This tube is the barrel of a vertical air cylinder and also the post by which the cylinder hangs from a carriage.

Datum: the top face of the block at its foot.

- Block, going down: a 30.05 mm clamping bore to 21 mm; M30 × 1 to 28.5 mm; an O-ring 28 × 2 in a groove from 30.3 to 33 mm; a stop shoulder at 36 mm.
- Carriage clamp: 30 mm bore, 29.5 mm high, set anywhere from 42 to 336 mm up.
- Inside: a 25 mm piston with lip seals.
- Top end: 639 mm up. A cap rests on it, with an M27 × 1 thread that ends 9 mm down, and the cap's O-ring seals in a 25 mm bore 15.7 to 19 mm below the end.
- Loads: 0.64 MPa; in a jam, 195 N m at the carriage clamp and 145 N m at the datum.
- 300 a year.

Bending rules here, not pressure. A 30 × 25 mm tube has a section modulus of 1,372 mm³, so the jam gives 142 MPa at the carriage clamp and 106 MPa at the block. 6061-T6 yields at about 275 MPa. Air at 0.64 MPa adds only 0.64 × 25 / 5 = 3.2 MPa round the wall.

Drawn tube of this size is sawn to 675 mm and turned only at its ends. The middle stays plain, so the carriage can clamp it at any height.

At the foot, the outside stays plain for 19.5 of the 21 mm that the block grips. The M30 × 1 thread begins below that, so its notch is outside the worst bending. A plain 28.5 mm nose, 8 mm long, passes the thread and meets the O-ring.

At the top, M27 × 1 leaves 1.5 mm of wall. A taper leads the cap's O-ring from the thread into the 25 mm bore. The bore stays plain aluminium, so its wear under the seals is to be tested.

CAD program (OpenSCAD, mm):

```openscad
/*
Main tube, built upward from its foot: z = 0 lies 36 mm below the datum, the block's top face.

GUIDE_TOP and TUBE_Z count from a level 59 mm above the datum, and serve only to give the length.
*/

$fn = 96;

TUBE_OD = 30;
TUBE_BORE = 25;
GUIDE_TOP = -59;
TUBE_IN = 36;
TUBE_NOSE_D = 28.5;
TUBE_NOSE_L = 8;
TUBE_Z = [GUIDE_TOP - TUBE_IN, 580];
TUBE_L = TUBE_Z[1] - TUBE_Z[0];
CAP_THREAD_D = 27;
CAP_PITCH = 1;
CAP_THREAD_L = 8;
TUBE_OUTSIDE = [
    [TUBE_NOSE_D - 1, 0],
    [TUBE_NOSE_D, 1.5],
    [TUBE_NOSE_D, TUBE_NOSE_L],
    [TUBE_OD, TUBE_NOSE_L + 0.75],
    [TUBE_OD, TUBE_L]
];
TUBE_INSIDE = [
    [TUBE_BORE, 0],
    [TUBE_BORE, TUBE_L - CAP_THREAD_L - 5],
    [CAP_THREAD_D - CAP_PITCH, TUBE_L - CAP_THREAD_L - 3.5],
    [CAP_THREAD_D - CAP_PITCH, TUBE_L - CAP_THREAD_L - 1.5],
    [CAP_THREAD_D, TUBE_L - CAP_THREAD_L - 1.5],
    [CAP_THREAD_D, TUBE_L]
];

// The half section of a turned piece, from [diameter, z] points that rise in z.
module half_section(outside, inside) {
    points = concat(outside, [for (i = [len(inside) - 1 : -1 : 0]) inside[i]]);
    polygon([for (p = points) [p[0] / 2, p[1]]]);
}

module tube() {
    rotate_extrude()
        half_section(TUBE_OUTSIDE, TUBE_INSIDE);
}

tube();
```
